Two tail panels lean toward each other at 45 degrees over the drone's centre line. Design what joins their upper ends.

- The middle of each panel's end lies 101.4 mm from the centre plane. The ends are cut square to the panels.
- Section: symmetrical, 215 mm chord, 13% thick, trailing edge 2.5 mm. The outside should carry on smoothly.
- Panel skins are 1 mm thick and are bonded to this piece. They end 58 mm ahead of the trailing edge, on a 4 mm plywood web that runs to the panel's end.
- Each panel has two spars of 12 mm tube, 24 and 122 mm behind the leading edge. They stick out 14.5 mm past the panel's end.
- The moving surface behind each panel stops short of this piece.
- Air loads bend each corner with about 2.5 N m.
- It sits far behind the centre of gravity, so keep it light. Rain, sun, 0 to 40 °C.

We build 6 aircraft a year, each with one.

A hollow wing section that turns two corners can't be formed from one sheet, and a mould for six a year is out. I print it in PA12 powder. Both ends are open, so loose powder comes out. White polyurethane paint keeps sun and rain off the nylon.

Each panel's line runs on for 19 mm and then turns into a flat top, 176 mm between the corner points. The corners have a 25 mm radius, so the section bends smoothly.

The wall is 1.3 mm for low weight. At a corner, 2.5 N m act on two walls roughly 22 mm apart: about 114 N in each, under 1 MPa.

The joints matter more. A 6 mm spigot at each end slips under the panel's skins. Two sockets at each end take the spars 15 mm deep, plus the spigot's 6. Thin webs tie the sockets to both walls, so that the spars' load reaches the shell.

CAD program (FreeCAD, mm):

```python
"""Tail bridge. The flat top with both corners, built along the left panel.

The origin is the left corner point, at the leading edge. x runs aft and y up along the left panel, so the flat top lies tilted by 45 degrees here.
"""

import math
import FreeCAD as App
import Part
from FreeCAD import Vector

GLUE = 0.1  # bond line
BOND = 0.18  # bond line on the rim or the free side of a formed sheet
PRINT_WALL = 1.3
PLY = 4
SKIN, TRAILING_EDGE = 1, 2.5
LINING = SKIN + BOND
SURFACE_CHORD = 55
HINGE_GAP = 3
WEB_T = PLY
SPIGOT = 6
TAIL_SLOPE = 45
TAIL_TOP_Y = 88
TAIL_CORNER_R = 25
TAIL = (0, 215, 0.13, 0)
BRIDGE_STUB = 19
TAIL_SPARS_X = (24, 122)
TAIL_SPAR_D = 12
TAIL_SOCKETS = (30, 15)


def foil_points(shape, side, inset, short):
    """The upper (1) or lower (-1) line of a section, from the nose to so far short of the trailing edge."""
    nose, chord, thickness, camber = shape

    def point(u):
        s = u * u
        half = 5 * thickness * chord * (0.2969 * u - 0.126 * s - 0.3516 * s ** 2 + 0.2843 * s ** 3 - 0.1036 * s ** 4) + s * TRAILING_EDGE / 2
        mean = camber * chord * (1 - ((s - 0.4) / (0.4 if s < 0.4 else 0.6)) ** 2)
        return Vector(nose + s * chord, 0, mean + side * half)

    def inside(u):
        way = (point(u + 1e-5) - point(u - 1e-5)).normalize()
        return point(u) + Vector(way.z, 0, -way.x) * (side * inset)

    last = 1
    for _ in range(8):
        last *= math.sqrt((chord - short) / (inside(last).x - nose))
    return [inside(last * k / 16) for k in range(17)]


def curve(points):
    spline = Part.BSplineCurve()
    spline.interpolate(Points=points, Parameters=[float(k) for k in range(len(points))])
    return spline.toShape()


def foil(shape, y=0, inset=0, short=0):
    """A whole section, across the panel at y."""
    upper, lower = foil_points(shape, 1, inset, short), foil_points(shape, -1, inset, short)
    upper[0].z = lower[0].z = 0
    face = Part.Face(Part.Wire([curve(lower), Part.makeLine(lower[-1], upper[-1]), curve(upper)]))
    return face.translated(Vector(0, y, 0))


CUT = SURFACE_CHORD + HINGE_GAP  # the fixed skins end so far short of the trailing edge
WEB_CUT = CUT + WEB_T


def panel_end(depth):
    """What joins a tail panel, which lies toward +y: the opening, and the hollow spigot with two spar bosses that stands in it."""
    along = Vector(0, 1, 0)
    opening = foil(TAIL, -3, LINING + PRINT_WALL, WEB_CUT + 2).extrude(along * (3 + SPIGOT))
    spigot = foil(TAIL, 0, LINING, WEB_CUT + 0.5).extrude(along * SPIGOT).cut(opening)
    added, bores = [], []
    for x in TAIL_SPARS_X:
        for start, end, across in ((SPIGOT, 0, 19.6), (0, 7 - depth, 21.8)):  # webs tie the bosses to both walls
            added.append(Part.makeBox(2, start - end, across, Vector(x - 1, end, -across / 2)))
        added.append(Part.makeCylinder(TAIL_SPAR_D / 2 + 1.5, SPIGOT + depth + 1.5, Vector(x, -depth - 1.5, 0), along))
        bores.append(Part.makeCylinder(TAIL_SPAR_D / 2 + GLUE, SPIGOT + depth, Vector(x, -depth, 0), along))
    return opening, spigot.fuse(added).cut(bores).removeSplitter()


run = 2 * TAIL_TOP_Y * math.cos(math.radians(TAIL_SLOPE))


def corner(centre, start, end):
    """Three points on a rounded corner, with the angles from +z toward +y."""
    angles = [math.radians(a) for a in (start, (start + end) / 2, end)]
    return [centre + Vector(0, math.sin(a), math.cos(a)) * TAIL_CORNER_R for a in angles]


def bridge_path(stub):
    """The line along the bridge, with a straight stub at both ends."""
    setback = TAIL_CORNER_R * math.tan(math.radians(TAIL_SLOPE / 2))
    left = corner(Vector(0, -setback, -TAIL_CORNER_R), 0, TAIL_SLOPE)
    right = corner(Vector(0, run - TAIL_CORNER_R, -run - setback), TAIL_SLOPE, 90)
    return Part.Wire([
        Part.LineSegment(Vector(0, -stub, 0), left[0]).toShape(),
        Part.Arc(*left).toShape(),
        Part.LineSegment(left[2], right[0]).toShape(),
        Part.Arc(*right).toShape(),
        Part.LineSegment(right[2], Vector(0, run, -run - stub)).toShape(),
    ])


def tube(inset, stub, short):
    """The section swept along the bridge."""
    return bridge_path(stub).makePipeShell([foil(TAIL, -stub, inset, short).OuterWire], True, False)


opening, spigot = panel_end(TAIL_SOCKETS[1])
ends = [
    App.Placement(Vector(0, -BRIDGE_STUB, 0), App.Rotation(Vector(1, 0, 0), 180)),
    App.Placement(Vector(0, run, -run - BRIDGE_STUB), App.Rotation(Vector(1, 0, 0), -90)),
]
bridge = tube(0, BRIDGE_STUB, 0).cut(tube(PRINT_WALL, BRIDGE_STUB - 2, 16))
bridge = bridge.cut([opening.transformed(end.toMatrix()) for end in ends])
bridge = bridge.fuse([spigot.transformed(end.toMatrix()) for end in ends])

result = bridge.removeSplitter()
Part.show(result)
```
